One problem: join a robot's elbow drive to its forearm drive. Datum: the elbow axis where it crosses the forearm's centre plane. Up and down are as on an upright robot; this one hangs from a gantry.

**Elbow drive.** The reducer's face is 75 mm out along the axis: pilot 133 mm, twelve M6 on 146. Its motor mounts from the other side on a face 35 mm out: pilot 95, four M8 on 130, body 110 mm square and reaching 140 mm past the centre plane.

**Forearm drive.** The forearm axis runs forward, 200 mm above the elbow axis. Its hollow reducer sits on a face 190 mm forward: pilot 120, twelve M5 on 133. A hollow shaft runs back from it, in an 85 x 10 mm bearing whose rear side is 80 mm forward. Behind that a toothed belt, 9 mm wide, leads to a small motor 108 mm off the axis. This motor's 4 mm plate is held by two M5 on a face 88 mm forward.

**Also on the housing.** On the reducer's side, 75 mm out, sits the harness box: four M5 on 78 x 34 mm, centred 139 mm forward and 117 mm up, with a 28 mm cable hole 150 mm forward and 115 mm up. On the motor's side, 35 mm out, sits the wire feeder's bracket: two M8, 91 mm up, 36 and 80 mm back. A 35 x 47 x 7 mm lip seal parts the elbow motor from its reducer, whose old grease leaves by an M8 drain at the rear. Each stop block has two M10 and a 10 mm dowel. A 5 mm gauge pin sets the zero of each drive.

The elbow drive peaks at 1,020 N m, and two stop blocks at radius 97 each take 25 kN. The belt must be reachable from behind. Dusty, some spatter; 400 a year.

The two drives stand at right angles and 200 mm apart, and their seats must stay true to each other. One A356 sand casting, milled from four sides, does this without a joint in the load path.

The elbow drive sits in a web 31 mm thick, with raised faces that bring it to the 40 mm between motor and reducer. The stop blocks get pads on the same web, with reamed dowel holes, so their blows go straight into it.

The forearm drive has a barrel of about 74 mm radius with walls of about 8 mm. It is cored, because the hollow shaft needs the room. Behind it an oval belt case, 20 mm deep, opens to the rear, so the belt can be reached by taking off a cover. The lobe for the small motor hangs 48° below the horizontal, on the side away from the elbow's reducer and above the large motor's body.

The part in CadQuery (millimetres):

```python
"""Elbow housing."""

import math
import cadquery as cq

ELBOW_OFFSET = 200
RANGE_3 = (-81, 155)


def on_x(x, y=0, z=0, way=1):
    return cq.Plane(cq.Vector(x, y, z), cq.Vector(0, 1, 0), cq.Vector(way, 0, 0))


def on_s(s, x=0, z=0, way=1):
    return cq.Plane(cq.Vector(x, -s, z), cq.Vector(1, 0, 0), cq.Vector(0, -way, 0))


def offset(on, height):
    return cq.Workplane(on).workplane(offset=height).plane


def polar(radius, angle, u=0, v=0):
    return u + radius * math.cos(math.radians(angle)), v + radius * math.sin(math.radians(angle))


def ring(circle, count, start=0):
    return [polar(circle / 2, start + 360 * k / count) for k in range(count)]


def corners(du, dv, u=0, v=0):
    return [(u + a * du / 2, v + b * dv / 2) for a, b in ((1, 1), (-1, 1), (-1, -1), (1, -1))]


def on_stops(stop, *spots):
    """These places (behind the struck face, across it) on the block that ends the lug's way anticlockwise, then on the other."""
    ends = [(stop.angle - limit + way * STOP_TURN, way) for limit, way in zip(stop.range, (1, -1))]
    return [polar(stop.lug / 2 + 0.75 * stop.bumper.tall + behind, angle + 90 * way, *polar(stop.radius - way * across, angle)) for angle, way in ends for behind, across in spots]


DRAFT = 1.5
STOCK = 3
LEAD_IN = 0.6
END_FLOAT = 0.3
PITCH = {3: 0.5, 4: 0.7, 5: 0.8, 6: 1, 8: 1.25, 10: 1.5, 12: 1.75, 16: 2}


class Bolts:
    def __init__(self, d, length, on, spots, grip, way=1):
        self.d, self.length, self.on, self.spots, self.grip, self.way = d, length, on, spots, grip, way


class SERVO_110:
    pilot, circle, flange = 95, 130, 12


class SERVO_60:
    circle, flange = 70, 8


class REDUCER_3:
    thick, pilot, rear, output, back = 15, 133, 13, 112, 18


class REDUCER_4:
    pilot, rear = 120, 6


class BEARING_6813:
    outside, width = 85, 10


class SEAL_3:
    bore, outside, width = 35, 47, 7


class BUMPER_3:
    tall = 25


class STOP_3:
    radius, lug, angle, range = 97, 36, -100, RANGE_3
    bumper, block, dowel = BUMPER_3, (52, 30, 30), (8, 0)


STOP_TURN = 7
STOP_DOWEL = (10, 24)
STOP_DOWEL_DEPTH = 16
GAUGE = {3: 5, 4: 5}
ZERO = {3: polar(89, STOP_3.angle), 4: polar(78, 228)}
ZERO_DEPTH, ZERO_BOSS = 8, {3: 14}
FIXTURE = 7
MOTOR_3_S, CASE_3_S = 35, 75
WEB_NEAR, WEB_FAR, ELBOW_HUB_R = 40, 71, 92
CASE_REAR = 60
CASE_FLOOR = 80
CASE_FRONT = 88
HOUSING_R, HOUSING_END, CASE_R, LOBE_R, CASE_RIM = 74, 190, 78, 47, 11
BELT_4_SPAN, BELT_4_ANGLE = 108, -48
MOTOR_4_Y, MOTOR_4_Z = polar(BELT_4_SPAN, BELT_4_ANGLE, 0, ELBOW_OFFSET)
PLATE = 4
BRACKET_Y = 30
JUNCTION = (104, 164, 60)
JUNCTION_AT = (144, 174)
WEB_HOLE = 28
WEB_HOLE_AT = (150, 115)
AT_LOBE = cq.Plane(cq.Vector(CASE_FRONT, MOTOR_4_Y, MOTOR_4_Z), cq.Vector(0, *polar(1, BELT_4_ANGLE)), cq.Vector(1, 0, 0))
CASE_3_SCREWS = Bolts(6, 25, on_s(CASE_3_S + REDUCER_3.thick), ring(146, 12), REDUCER_3.thick)
MOTOR_3_SCREWS = Bolts(8, 25, on_s(MOTOR_3_S - SERVO_110.flange), ring(SERVO_110.circle, 4, 45), SERVO_110.flange, -1)
STOP_3_SCREWS = Bolts(10, 40, on_s(CASE_3_S + 19), on_stops(STOP_3, (22, 0), (41.5, 0)), 19)
DRAIN_3, DRAIN_FACE, DRAIN_DEPTH = Bolts(8, 8, on_x(-87, -57, 19, -1), [(0, 0)], 0), 16, 36  # lets the old grease out of reducer 3
WEB_FIXTURE = [(108, 80), (156, 80)]
TIP_RELIEF = (10, 2)
CASE_4_SCREWS = Bolts(5, 30, on_x(HOUSING_END + 20, 0, ELBOW_OFFSET), ring(133, 12, 15), 20)
MOTOR_4_SCREWS = Bolts(4, 12, offset(AT_LOBE, PLATE + SERVO_60.flange), ring(SERVO_60.circle, 4, 45), SERVO_60.flange)
PLATE_4_SCREWS = Bolts(5, 12, offset(AT_LOBE, PLATE), [(-23, 39), (-23, -39)], PLATE)
COVER_4_SCREWS = Bolts(4, 12, on_x(CASE_REAR - 4, 0, ELBOW_OFFSET), [polar(CASE_R - 5.5, BELT_4_ANGLE + a) for a in (75, 127, 180, 233, 285)]
                       + [polar(LOBE_R - 5.5, BELT_4_ANGLE + a, *polar(BELT_4_SPAN, BELT_4_ANGLE)) for a in (-65, 0, 65)], 4, -1)
BRACKET_SCREWS = Bolts(8, 70, on_s(9 - BRACKET_Y), [(-80, 91), (-36, 91)], MOTOR_3_S + BRACKET_Y - 9, -1)
JUNCTION_SCREWS = Bolts(5, 60, on_s(CASE_3_S + 50, *JUNCTION_AT), corners(78, 34, -5, -57), 50)


def turned(outline, on=cq.Plane.XY()):
    """The (radius, height) outline turned about the plane's normal. A third value rounds that corner."""
    points = [cq.Vector(*p[:2]) for p in outline]
    half = cq.Workplane(cq.Plane(on.origin, on.xDir, -on.yDir)).moveTo(points[0].x, points[0].y)
    for k, corner in enumerate(points[1:], 1):
        if len(outline[k]) > 2:
            back, ahead = (points[k - 1] - corner).normalized(), (points[(k + 1) % len(points)] - corner).normalized()
            reach = outline[k][2] / math.tan(back.getAngle(ahead) / 2)
            start, end = corner + back * reach, corner + ahead * reach
            half = half.lineTo(start.x, start.y).tangentArcPoint(end, relative=False)
        else:
            half = half.lineTo(corner.x, corner.y)
    return half.close().revolve(360, (0, 0), (0, 1))


def faced(on, d):
    """The machining stock on a round pad."""
    return cq.Workplane(on).circle(d / 2).extrude(3 * STOCK)


def seat(on, d, depth, lead=LEAD_IN):
    """A bore into the face, with its lead-in."""
    mouth = [(d / 2, -lead), (d / 2 + lead, 0)] if lead else [(d / 2, 0)]
    return turned([(0, 0), (0, -depth), (d / 2, -depth), *mouth], on)


def tangents(circles):
    """The straight runs of a band laid anticlockwise round circles (u, v, radius); a negative radius is a hollow."""
    runs = []
    for (u0, v0, r0), (u1, v1, r1) in zip(circles, circles[1:] + circles[:1]):
        side = math.degrees(math.atan2(v1 - v0, u1 - u0) - math.acos((r0 - r1) / math.hypot(u1 - u0, v1 - v0)))
        runs.append((polar(r0, side, u0, v0), polar(r1, side, u1, v1), side))
    return runs


def band(circles, on, grow=0):
    """The outline round those circles, grown all round."""
    circles = [(u, v, r + grow) for u, v, r in circles]
    runs = tangents(circles)
    outline = cq.Workplane(on).moveTo(*runs[-1][1])
    for k, (u, v, r) in enumerate(circles):
        turn = (runs[k][2] - runs[k - 1][2]) % 360 - 360 * (r < 0)
        outline = outline.threePointArc(polar(r, runs[k - 1][2] + turn / 2, u, v), runs[k][0]).lineTo(*runs[k][1])
    return outline.close()


def oblong(u0, u1, v0, v1, r):
    return [(u1 - r, v1 - r, r), (u0 + r, v1 - r, r), (u0 + r, v0 + r, r), (u1 - r, v0 + r, r)]


def centred(du, dv, r, u=0, v=0):
    return oblong(u - du / 2, u + du / 2, v - dv / 2, v + dv / 2, r)


def slab(circles, on, height, grow=0):
    return band(circles, on, grow).extrude(height)


def drafted(circles, on, height, edge=0, grow=0, draft=DRAFT):
    """The outline drawn from the plane with draft, its far edge rounded."""
    near = band(circles, on, grow).val()
    far = band(circles, offset(on, height), grow - abs(height) * math.tan(math.radians(draft))).val()
    block = cq.Workplane(obj=cq.Solid.makeLoft([near, far], True))
    if edge:
        way = on.zDir * math.copysign(1, height)
        block = block.faces(cq.selectors.DirectionMinMaxSelector(way)).edges().fillet(edge)
    return block


def pad(on, d, height, edge=2):
    """A round cast boss that stands on the plane."""
    return turned([(0, 0), (d / 2 + abs(height) * math.tan(math.radians(2 * DRAFT)), 0), (d / 2, height, edge), (0, height)], on)


def turned_at(on, spots, outline, way=1):
    """The turned outline at each of these spots on the plane, upside down if way is negative."""
    tool = turned(outline).val()
    flip = cq.Location(cq.Vector(0, 0, 0), cq.Vector(1, 0, 0), 180.0 if way < 0 else 0.0)
    return cq.Workplane().newObject([tool.moved(cq.Location(on) * cq.Location(cq.Vector(u, v, 0)) * flip) for u, v in spots])


def thread_depth(bolts):
    return bolts.length - bolts.grip + 2 * PITCH[bolts.d]


def tapped(bolts, through=0):
    """The threads for these screws: blind, with the drill's run-out and point, or through so much."""
    r, core, top = bolts.d / 2, (bolts.d - PITCH[bolts.d]) / 2, -bolts.grip
    end = top - (through or thread_depth(bolts))
    floor = end - 2 * PITCH[bolts.d]
    bottom = [(0, end)] if through else [(core, end), (core, floor), (0, floor - core * math.tan(math.radians(20)))]
    return turned_at(bolts.on, bolts.spots, [(0, top + 0.3), (r, top + 0.3), (r, end)] + bottom, bolts.way)


def holes(on, spots, d, depth):
    return cq.Workplane(on).pushPoints(spots).circle(d / 2).extrude(-depth)


def reamed(on, spots, d, depth, run_out=1):
    """Blind dowel holes, with the drill's run-out and point."""
    core = d / 2 - 0.1
    step = [(core, -depth), (core, -depth - run_out)]
    return turned_at(on, spots, [(0, 0), (d / 2, 0), (d / 2, -depth), *step, (0, -depth - run_out - core * math.tan(math.radians(20)))])


def stop_pads(stop, grow):
    """The outlines of the pads under a pair of stop blocks."""
    length, width, _ = stop.block
    spots = on_stops(stop, *corners(length - 6, width - 6, length / 2))
    return [[(u, v, 3 + grow) for u, v in spots[k:k + 4]] for k in (0, 4)]


ELBOW_WEB = [(0, 0, ELBOW_HUB_R), (170, 96, 18), (176, 186, 12), (76, 186, 12), (54, 114, -10), (-80, 92, 12), (-150, 52, -62)]
BRACKET_PAD, MOTOR_4_PAD, JUNCTION_PAD, BLEND = oblong(-96, -10, 70, 108, 10), oblong(-31, 52, -56, 56, 11), oblong(92, 184, 92, 176, 8), 14
BELT_CASE = [(0, ELBOW_OFFSET, CASE_R), (MOTOR_4_Y, MOTOR_4_Z, LOBE_R)]


def elbow_skin():
    middle = (WEB_NEAR + WEB_FAR) / 2
    skin = (
        drafted(ELBOW_WEB, on_s(middle), WEB_NEAR - middle, 5)
        .union(drafted(ELBOW_WEB, on_s(middle), WEB_FAR - middle, 5))
        .union(pad(on_s(middle), 166, MOTOR_3_S - STOCK - middle))
        .union(pad(on_s(middle), 166, CASE_3_S + STOCK - middle))
    )
    for plan in (*stop_pads(STOP_3, 2), centred(ZERO_BOSS[3] + 2, ZERO_BOSS[3] + 14, ZERO_BOSS[3] / 2, ZERO[3][0], ZERO[3][1] + 6)):
        for s in (CASE_3_S + STOCK, WEB_NEAR - 1):
            skin = skin.union(drafted(plan, on_s(middle), s - middle, draft=1.2))
    housing = turned([(0, CASE_FLOOR), (HOUSING_R + 1, CASE_FLOOR), (HOUSING_R - 1, HOUSING_END - 14), (HOUSING_R, HOUSING_END - 12), (HOUSING_R, HOUSING_END + STOCK), (0, HOUSING_END + STOCK)], on_x(0, 0, ELBOW_OFFSET))
    blend = turned([(0, -4), (HOUSING_R + BLEND + 2, -4), (HOUSING_R + BLEND + 2, 1), (HOUSING_R + 1, 3, BLEND), (HOUSING_R - 1, BLEND + 6), (0, BLEND + 6)], on_x(CASE_FRONT, 0, ELBOW_OFFSET))
    return (
        skin
        .union(drafted(oblong(-88, -20, 78, 101, 8), on_s(middle), MOTOR_3_S - STOCK - middle, 2))
        .union(drafted(JUNCTION_PAD, on_s(middle), CASE_3_S + STOCK - middle, 2, 1))
        .union(housing)
        .union(drafted(BELT_CASE, on_x(CASE_REAR - STOCK), CASE_FRONT - CASE_REAR + STOCK + 2, 5, 0.1))
        .union(blend.intersect(slab(BELT_CASE, on_x(CASE_FLOOR), 40, -5)))
    )


def elbow_room():
    room = turned([(0, CASE_REAR - 6), (37, CASE_REAR - 6), (37, 97, 2), (66, 97, 8), (66, 156, 8), (56, 168, 8), (56, HOUSING_END + 10), (0, HOUSING_END + 10)], on_x(0, 0, ELBOW_OFFSET))
    return room.union(drafted(BELT_CASE, on_x(CASE_REAR - 6), CASE_FLOOR - CASE_REAR + 6, 3, -CASE_RIM))


def make_elbow_housing():
    motor, case = on_s(MOTOR_3_S, way=-1), on_s(CASE_3_S)
    rear, front = on_x(CASE_FLOOR, 0, ELBOW_OFFSET, -1), on_x(HOUSING_END, 0, ELBOW_OFFSET)
    elbow = (
        elbow_skin()
        .cut(elbow_room())
        .cut(faced(motor, 169))
        .cut(slab(BRACKET_PAD, on_s(MOTOR_3_S), -6))
        .cut(seat(motor, SERVO_110.pilot, 6))
        .cut(seat(offset(motor, -6), SEAL_3.outside, SEAL_3.width))
        .cut(seat(motor, SEAL_3.bore + 6, 30, 0))
        .cut(faced(case, 220))
    )
    for plan in (centred(*JUNCTION[:2], 8, *JUNCTION_AT), *stop_pads(STOP_3, 1)):
        elbow = elbow.cut(slab(plan, case, 6, 2))
    elbow = (
        elbow
        .cut(seat(case, REDUCER_3.pilot, REDUCER_3.rear + 1))
        .cut(seat(case, REDUCER_3.output + 6, REDUCER_3.back + 4, 0))
        .cut(holes(case, [WEB_HOLE_AT], WEB_HOLE, 40))
        .cut(holes(case, WEB_FIXTURE, FIXTURE, 40))
        .cut(slab(BELT_CASE, on_x(CASE_REAR), -6, 2))
        .cut(seat(rear, BEARING_6813.outside, BEARING_6813.width + END_FLOAT, 1))  # H7: the outer ring slides in with the large pulley
        .cut(cq.Workplane(front).circle(160 / 2).extrude(10))
        .cut(seat(front, REDUCER_4.pilot, REDUCER_4.rear + 1))
        .cut(slab(MOTOR_4_PAD, AT_LOBE, BLEND + 6))
        .cut(seat(AT_LOBE, 36, 12, 0))
        .cut(holes(AT_LOBE, MOTOR_4_SCREWS.spots, *TIP_RELIEF))
    )
    for bolts in (CASE_3_SCREWS, MOTOR_3_SCREWS, BRACKET_SCREWS, JUNCTION_SCREWS, STOP_3_SCREWS, CASE_4_SCREWS, COVER_4_SCREWS, DRAIN_3):
        elbow = elbow.cut(tapped(bolts))
    return (
        elbow
        .cut(reamed(case, on_stops(STOP_3, STOP_3.dowel), STOP_DOWEL[0], STOP_DOWEL_DEPTH))
        .cut(holes(case, [ZERO[3]], GAUGE[3], CASE_3_S - WEB_NEAR + 2))
        .cut(reamed(front, [ZERO[4]], GAUGE[4], ZERO_DEPTH + 2))
        .cut(faced(DRAIN_3.on, DRAIN_FACE))
        .cut(holes(DRAIN_3.on, DRAIN_3.spots, DRAIN_3.d - PITCH[DRAIN_3.d], DRAIN_DEPTH))
        .cut(tapped(PLATE_4_SCREWS, through=12))
    )


result = make_elbow_housing()
```
